The knob of a fishing reel's handle turns on a pin, and a screw at the pin's end keeps it on. This piece closes the hole over that screw.

- Hole: in a nylon core, 9.64 mm across for the first 3 mm, then narrowing slightly. The core's wall is only 1.2 mm thick there, with rubber round it.
- The screw's head lies 21.6 mm down.
- The palm rubs over the end, so nothing may stand out or feel sharp.
- Keep out sand and most of the water; stay in through knocks, sun and soaking, while the nylon swells and shrinks.
- It should come out again when the knob is serviced, without harm to the core.
- 30,000 a year, at next to no cost.

A hard plug would have to fit closely, and the nylon hole changes size as it soaks. A soft one follows it and doesn't strain the thin wall, so I mould the plug in TPE.

It is 3 mm deep, so all of it sits in the straight part of the hole, and its flat top lies flush with the knob's end. The top is 9.72 mm across, a light squeeze that closes the edge to sand while the nylon is dry. Below it two barbs, 10.3 mm across, press 0.33 mm into each side. Soaked through, the nylon grows by about 2%, and the hole to 9.83 mm: the top edge then stands open by 0.06 mm all round, and the barbs, which still press in by 0.23 mm, stop the sand. They taper toward the inside, so the plug pushes in easily and resists coming out; being soft, they fold when it is pulled.

Underneath it is hollow, with a 1.3 mm roof and a skirt a little over 1 mm thick. That lets the barbs give way and keeps the walls even for moulding. The mould parts at the lower barb, and the upper one is soft enough to strip from the cavity.

The part in OpenSCAD (millimetres):

```openscad
// Knob plug. Soft, with two barbs that are larger than its seat.

$fn = 96;

plug_d = 9.4;

r = plug_d / 2 + 0.16;
barb = plug_d / 2 + 0.45;

// Half the section of a round piece, through corners [r, z]
half_section = [
    [0, 0], [r, 0], [r, -0.8], [barb, -0.8], [r, -1.9], [barb, -1.9],
    [r - 0.1, -3], [r - 1.1, -3], [r - 1.2, -1.3], [0, -1.3],
];

rotate_extrude()
    polygon(half_section);
```
